A roof-cleaning head drives two brushes from a shallow housing under its deck. This part is the housing's front wall, on the wet side. Measure x from the head's middle and z from the brush axes.
- Two spindle housings at x = ±173 and a gearbox flange at x = 30, all at z = 0, bolt to its inner face. Each has a 50 mm pilot, four M6 screws at 45 degrees on a 65 mm circle, and an O-ring lying between 51.5 and 55.5 mm diameter.
- It closes a sheet shell: top at z = 50, raised to 97 between x = ±62; floor at z = −50 out to x = ±205, then rising at 20 degrees.
- It also closes the ends of two tubes, x = 274 to 294 on each side, z = −28 to 72.
- Worst load: if a brush jams, belt pull puts up to 88 N m about a vertical axis at x = 173.
- Rain and spray; 150 a year.

The three bores set the belts' centre distances, so they belong in one plate, cut in one operation. I laser-cut it from 4 mm S235 and weld it to shell and tubes.

The belt's 88 N m splits to both sides of the spindle housing. Across the bore the housing's bolted flange can carry it alone: 78 mm wide, bored 42 mm and 12 mm thick, it sees 44,000 / 864 = 51 N/mm², below its aluminium's 240. At the flange's edge the plate is 97 × 4 mm, so that is 44,000 / 259 = 170 N/mm², below the steel's 235, and the welded shell takes part of it.

The bores are 50.3 mm, which gives the pilots 0.15 mm all round and still leaves 0.6 mm of flat inside each O-ring. The 6.6 mm screw holes begin at 58.4 mm diameter, outside the ring's 55.5, so the ring has an unbroken face.

The lower edge follows the floor up its 20 degree slope until it meets the tubes' lower edge at x = 265. From there it runs level and covers the tube ends, with the outer corners rounded to 4 mm.

The model, in build123d:

```python
"""Beam front, drawn flat: y is the brief's z, and z runs from the inner face at 0 toward the wet side."""

import math
from build123d import *

BRUSH_X = 173
DECK_Z = 210
CLEAR = {4: 4.5, 5: 5.5, 6: 6.6, 8: 9}
PLATE, SHEET = 4, 2.5  # this flat plate, and the shell's sheet, whose inside bend radius equals its thickness
DECK_L = 600
WALL_H = 238
LEG_W = 26
WINDOW_X = DECK_L / 2 - LEG_W
ARM_W = 20
ARM_H = 100
ARM_R = 4
ARM_LOW = DECK_Z - WALL_H
ARM_TOP = ARM_LOW + ARM_H
BEAM_H = 100
BOX_X, BOX_TOP = 62, 97  # raised centre box
KEEL_X, KEEL_RISE = 205, 20  # the floor rises to the arms from here, degrees
WHEEL_X = 30
REDUCER_BOLTS = 65
CARTRIDGE_HOLE = 50.3
CARTRIDGE_BOLTS = 65


def polar(r, degrees):
    return r * math.cos(math.radians(degrees)), r * math.sin(math.radians(degrees))


def bolt_circle(d, count=4, start=45):
    return [polar(d / 2, start + k * 360 / count) for k in range(count)]


def outline(points, plane=Plane.XY):
    """A polygon through (u, v) or (u, v, corner radius)."""
    with BuildSketch() as sketch:
        with BuildLine():
            Polyline(*[p[:2] for p in points], close=True)
        make_face()
        for u, v, r in (p for p in points if len(p) == 3):
            fillet(sketch.vertices().sort_by_distance((u, v, 0))[0], r)
    return plane * sketch.sketch


def mirrored(half):
    """Both halves of an outline, from its right half."""
    return half + [(-p[0], *p[1:]) for p in reversed(half)]


arm, knee = WINDOW_X + ARM_W, KEEL_X + (ARM_LOW + BEAM_H / 2) / math.tan(math.radians(KEEL_RISE))
half = [(KEEL_X, -BEAM_H / 2), (knee, ARM_LOW), (arm, ARM_LOW, ARM_R), (arm, ARM_TOP, ARM_R), (WINDOW_X, ARM_TOP, ARM_R),
        (WINDOW_X, BEAM_H / 2, SHEET), (BOX_X, BEAM_H / 2, SHEET), (BOX_X, BOX_TOP, 2 * SHEET)]
with BuildPart() as plate:
    extrude(outline(mirrored(half)), PLATE, dir=(0, 0, 1))
    for x, bolts in ((-BRUSH_X, CARTRIDGE_BOLTS), (WHEEL_X, REDUCER_BOLTS), (BRUSH_X, CARTRIDGE_BOLTS)):
        with Locations((x, 0)):
            Hole(CARTRIDGE_HOLE / 2)
            with Locations(bolt_circle(bolts)):
                Hole(CLEAR[6] / 2)

result = plate.part
```
